A servo motor drives a robot's shoulder through an idler, and this pinion sits on the motor's shaft. Measured from the motor's flange face, the 28 mm shaft has a shoulder at 5 mm and ends at 58 mm, with an M10 thread in its end. Its key is 8 wide, stands 3 proud and reaches from 12 to 55 mm. The idler has 70 teeth of module 3, 20°, lies 141 mm from the shaft's axis, and its teeth run from 30 to 58 mm. The pinion turns both ways at up to 3,000 rpm in oil and passes 42 N m at peak. No mounting force may go through the motor's bearings. We need 2,000 a year.

The centre distance fixes the teeth: 2 × 141 / 3 − 70 = 24. At 42 N m they carry 42 / 0.036 = 1.2 kN. I make them 32 wide, from 27 to 59 mm, so they overlap the idler at both ends.

A 44 mm hub continues to the shaft's shoulder. It leaves at least 4.2 mm of steel over the keyway. The bore is 0.02 under the shaft, and the pinion ends 1 mm beyond the shaft's tip. A washer and a screw in the M10 thread can therefore draw it up against the shoulder, and the pull stays within the shaft.

The steel is 16MnCr5, turned, hobbed and case-hardened, since the teeth run fast and reverse often; the bore is then ground. Each tooth is 0.12 thin for backlash.

CAD program (CadQuery, mm):

```python
"""Shoulder pinion. The motor's flange face lies at z = 328, and its shaft points down from there, toward -z."""

import math
import cadquery as cq

PRESS = 0.04
SHAFT_SHOULDER = 5
MOTOR_SEAT = 328

module, teeth, start, end = 3, 24, 269, 301
thin, pressure = 0.04, 20  # thin: what a tooth lacks for backlash, in modules
shaft = 28
key_width, key_proud = 8, 3  # DIN 6885
hub = 44
edge = 0.5  # chamfer

backlash = thin * module
radius = module * teeth / 2
base = radius * math.cos(math.radians(pressure))
root = radius - 1.25 * module
tip = module * (teeth + 2) / 2


def polar(radius, angle):
    return radius * math.cos(math.radians(angle)), radius * math.sin(math.radians(angle))


def roll(r):
    angle = math.acos(min(base / r, 1))
    return math.tan(angle) - angle


def half(r):
    """Half the angle that a tooth fills at a radius."""
    return math.degrees((math.pi * module / 2 - backlash) / (2 * radius) + roll(radius) - roll(r))


def toothed():
    """The outline with involute teeth; the first tooth stands on +x."""
    low, step = max(base, root), 360 / teeth
    middle = (low + tip) / 2
    outline = cq.Workplane("XY", origin=(0, 0, start)).moveTo(*polar(root, -half(root)))
    for turn in (k * step for k in range(teeth)):
        outline = (
            outline
            .lineTo(*polar(low, turn - half(low)))
            .threePointArc(polar(middle, turn - half(middle)), polar(tip, turn - half(tip)))
            .threePointArc(polar(tip, turn), polar(tip, turn + half(tip)))
            .threePointArc(polar(middle, turn + half(middle)), polar(low, turn + half(low)))
            .lineTo(*polar(root, turn + half(root)))
            .threePointArc(polar(root, turn + step / 2), polar(root, turn + step - half(root)))
        )
    return outline.close()


# Holds the bore's two rims, and neither the hub's edges nor the teeth's
around_bore = cq.selectors.BoxSelector(
    (-shaft / 2 - 1, -shaft / 2 - 1, start - 1),
    (shaft / 2 + 1, shaft / 2 + 1, MOTOR_SEAT),
    boundingbox=True,
)

wheel = (
    toothed()
    .extrude(end - start)
    .faces(">Z").workplane()
    .circle(hub / 2)
    .extrude(MOTOR_SEAT - SHAFT_SHOULDER - end)
    .faces(">Z").edges().chamfer(edge)
    .faces(">Z").workplane()
    .hole(shaft - PRESS / 2)
    .edges("%CIRCLE").edges(around_bore)
    .chamfer(edge)
)

# Keyway: its reach is measured from the axis
reach = shaft / 2 + key_proud + 0.3
keyway = cq.Workplane("XY").box(reach, key_width, 2000, centered=(False, True, True))

result = wheel.cut(keyway)
```
